Background: the front of a robot vacuum rests on one small roller, which trails behind a swivel and changes direction all the time.

What is fixed, from the roller's axis and mid-width:

- a steel pin of 2.5 diameter, which stands still
- acetal cheeks 15.0 apart at the pin
- the floor, 11 below the axis

What it must do:

- carry 9 N on hard floors and carpet at 0.3 m/s
- turn on the spot with the swivel without scraping
- run dry, among dust and hair, without rattling or marking the floor

The yearly need is 50,000, at the price of a simple small part.

The load is light: 9 N on a bore 2.5 x 14 gives 0.26 MPa, so the plastic can run straight on the pin and needs no bush. Nylon (PA6) wears well on steel without oil.

The roller is 22 in diameter and 14 wide, which leaves 0.5 to each cheek. The bore is 2.7, or 0.2 over the pin.

The running face is crowned: 11 in radius at the middle and 9.2 at the edges. On a hard floor only the middle touches, so the roller can swivel on the spot without dragging its edges.

A solid roller would be almost 10 mm thick between bore and tread, and would sink and go out of round in the mould. A ring-shaped recess from each end leaves a web of 2 mm, a hub wall of about 2 and a rim of 1.7 to 3.6. The mould parts at the crown, and both halves draw straight.

The part in FreeCAD (millimetres):

```python
"""Caster roller."""

import FreeCAD as App
import Part
from FreeCAD import Vector

SIDES = (-1, 1)  # left, right
CASTER_ROLLER_R = 11
CASTER_ROLLER_W = 14


def turned(profile):
    """Revolves a profile in (r, z) about z."""
    points = [Vector(x, 0, z) for x, z in profile]
    face = Part.Face(Part.makePolygon(points + points[:1]))
    return face.revolve(Vector(0, 0, 0), Vector(0, 0, 1), 360)


CASTER_PIN_D = 2.5

r, half = CASTER_ROLLER_R, CASTER_ROLLER_W / 2
bottom, top = Vector(r - 1.8, 0, -half), Vector(r - 1.8, 0, half)
tread = Part.Arc(bottom, Vector(r, 0, 0), top).toShape()
bore = Part.makePolygon([
    top,
    Vector(CASTER_PIN_D / 2 + 0.1, 0, half),
    Vector(CASTER_PIN_D / 2 + 0.1, 0, -half),
    bottom,
])
face = Part.Face(Part.Wire([tread] + bore.Edges))
roller = face.revolve(Vector(0, 0, 0), Vector(0, 0, 1), 360)
for s in SIDES:
    roller = roller.cut(turned([(3.4, s), (r - 3.6, s), (r - 3.5, s * half), (3.3, s * half)]))

result = roller
Part.show(result)
```
